This plate carries a hanging camera gimbal on four rubber dampers and closes the electronics housing below it. From the plate's centre, the dampers sit at 19.5 mm to each side and 12.75 mm fore and aft; each buttons into a 6 mm hole, grips 1.5 mm of thickness and has a 9 mm flange. The housing is 28 mm across and takes four 2 mm screws on a 12 mm radius, at 55, 125, 210 and 330 degrees from the right-hand side, counted toward the rear. Two fixed posts, 6 mm thick with ribs 11.2 mm long fore and aft, rise past the plate 21 mm to each side and must not touch it as it sways. A 9 mm square pad near the centre brings heat from a converter. A knock loads one damper with 29 N. We need 10,000 a year, for use in dew.

The plate has to spread heat as well as carry load, so it is aluminium, 5052-H32, 1.5 mm thick to suit the dampers' grip. A flat part with only round holes and an outline suits a progressive die. The damper holes are pierced first and serve as pilots for the blank. It is tumbled and anodised black.

The outline is 48 by 34.5 mm. Rounded ears of 4.5 mm radius match the dampers' flanges and leave 1.5 mm of metal round each hole, as much as the sheet is thick. Notches start 16 mm from the centre. They clear the posts by 2 mm and still leave the 14 mm radius of the housing covered, so no other opening is made.

An ear is 9 mm wide, but the damper's hole leaves only 3 mm of metal across it. The damper's load acts 3.5 mm from the notch's edge. Even if those 3 mm took all of it at that lever, they would see 29 x 3.5 / (3 x 1.5² / 6) = 90 MPa, against a yield of at least 160 MPa. The screw holes are 2.2 mm.

The part in CadQuery (millimetres):

```python
"""Upper plate."""

from math import cos, radians, sin
import cadquery as cq

BALL_PITCH = (39, 25.5)
EAR_R = 4.5
UPPER_T = 1.5
PLATE_SIZE = tuple(pitch + 2 * EAR_R for pitch in BALL_PITCH)
NOTCH_X, NOTCH_R = 16, 3  # the upper plate clears the posts
BALL_NECK_D = 6
TOP_SCREW_R, TOP_SCREW_ANGLES = 12, (35, 120, 240, 325)  # from the rear
TOP_HOLE_D = 2.2


def polar(radius, angle):
    return radius * cos(radians(angle)), radius * sin(radians(angle))


def circle_of(radius, angles):
    return [polar(radius, angle) for angle in angles]


def top_screw_places():
    return circle_of(TOP_SCREW_R, [angle + 90 for angle in TOP_SCREW_ANGLES])


bars = (
    cq.Workplane("XY")
    .rarray(1, BALL_PITCH[1], 1, 2)
    .slot2D(PLATE_SIZE[0], 2 * EAR_R)
    .extrude(UPPER_T)
)

plate = (
    cq.Workplane("XY")
    .rect(2 * NOTCH_X, BALL_PITCH[1])
    .extrude(UPPER_T)
    .union(bars)
    # inner corners of the notches
    .edges("|Z")
    .edges(
        cq.selectors.BoxSelector(
            (-NOTCH_X - 1, -BALL_PITCH[1] / 2, 0),
            (NOTCH_X + 1, BALL_PITCH[1] / 2, UPPER_T),
        )
    )
    .fillet(NOTCH_R)
    .faces(">Z")
    .workplane(origin=(0, 0, 0))
    .rarray(*BALL_PITCH, 2, 2)
    .hole(BALL_NECK_D)
    .faces(">Z")
    .workplane(origin=(0, 0, 0))
    .pushPoints(top_screw_places())
    .hole(TOP_HOLE_D)
)

result = plate
```
